A controller board sits in a robot's drum that water can splash into. It needs a closed housing with a plug for every lead.

Measured from the board's centre, on the metal tray behind it:
- Board: 130 × 80 mm, its top 7.6 mm above the tray.
- Six M12 panel sockets: M16 thread, nut 19 mm across flats, body reaching 20 mm inward. Their wires go down to the board.
- Angled plugs, 15 mm thick, go on from outside and lead off over the long edges.
- M3 threads in the tray at ±50 mm along the board and ±55 mm across.
- Seal: flat foam, 2 mm thick, which lasts if it keeps 70 per cent of its thickness.
- Room: 160 × 155 mm on the tray, 105 mm deep with the plugs on.
- It must come off for repairs. 20 a year.

The housing is a one-piece hood, open only toward the tray, so the foam is its single long joint. It measures 140 × 92 × 56 mm with 2 mm walls, and clears the board by 3 mm at the ends and 4 at the sides.

The sockets stand in the 3 mm roof, in two rows 52 mm apart and on a 30 mm pitch. That leaves 8 mm between the corners of neighbouring nuts. At 56 mm depth, the sockets end 28 mm above the board, which gives their wires room to bend.

A flange 3 mm wide presses on the foam. Four feet, 1.4 mm high, stand on the tray round the screws. They stop the squeeze at 70 per cent, however hard the screws are tightened. The screws lie outside the seal, so their holes can't leak into the hood.

A mould would not pay at 20 a year. Nylon powder printing makes roof, feet and ears in one piece.

The model, in CadQuery:

```python
"""Controller hood."""

import cadquery as cq

CLEAR = {3: 3.4, 4: 4.5, 5: 5.5, 6: 6.6, 8: 9}
SIDES = (-1, 1)
HEAVY_LEADS = ("tether", "bus")
CONTROL_PLUGS = {"control": (15, 26), "slip ring": (-15, 26), "index": (-45, 26), "load cell": (45, 26), "spread": (-45, -26), "folded": (-15, -26)}
M12, M17 = {"thread": 16}, {"thread": 20}
HOOD_SIZE, HOOD_WALL, HOOD_ROOF, HOOD_CORNER, HOOD_LIP, HOOD_EAR, HOOD_SCREWS = (140, 92, 56), 2, 3, 5, 3, 4, (100, 110)
HOOD_FOOT = 1.4


def connector(lead):
    return M17 if lead in HEAVY_LEADS else M12


HOOD_HOLES = [(u * HOOD_SCREWS[0] / 2, v * HOOD_SCREWS[1] / 2) for u in SIDES for v in SIDES]


def hood_outline(grown):
    """Width, height and corner radius of the hood's plan, grown by so much."""
    return HOOD_SIZE[0] + 2 * grown, HOOD_SIZE[1] + 2 * grown, HOOD_CORNER + grown


def hood_block(grown, bottom, top):
    """The hood's plan, grown by so much, as a block from bottom to top."""
    width, height, corner = hood_outline(grown)
    return (
        cq.Workplane("XY", origin=(0, 0, bottom))
        .rect(width, height)
        .extrude(top - bottom)
        .edges("|Z")
        .fillet(corner)
    )


plugs = CONTROL_PLUGS

depth = HOOD_SIZE[2]
ears = (
    cq.Workplane("XY", origin=(0, 0, HOOD_FOOT))
    .rarray(HOOD_SCREWS[0], 1, 2, 1)
    .slot2D(HOOD_SCREWS[1] + 12, 12, 90)
    .extrude(HOOD_EAR - HOOD_FOOT)
)
feet = cq.Workplane("XY").pushPoints(HOOD_HOLES).circle(5).extrude(HOOD_FOOT)
screw_holes = cq.Workplane("XY").pushPoints(HOOD_HOLES).circle((CLEAR[3] + 0.2) / 2).extrude(HOOD_EAR)

hood = (
    hood_block(0, HOOD_FOOT, depth)
    .union(hood_block(HOOD_LIP, HOOD_FOOT, HOOD_EAR))
    .union(ears)
    .cut(hood_block(-HOOD_WALL, 0, depth - HOOD_ROOF))
    .union(feet)
    .cut(screw_holes)
)
for lead, place in plugs.items():
    plug_hole = (
        cq.Workplane("XY", origin=(*place, depth - HOOD_ROOF))
        .circle((connector(lead)["thread"] + 0.4) / 2)
        .extrude(HOOD_ROOF)
    )
    hood = hood.cut(plug_hole)

result = hood
```
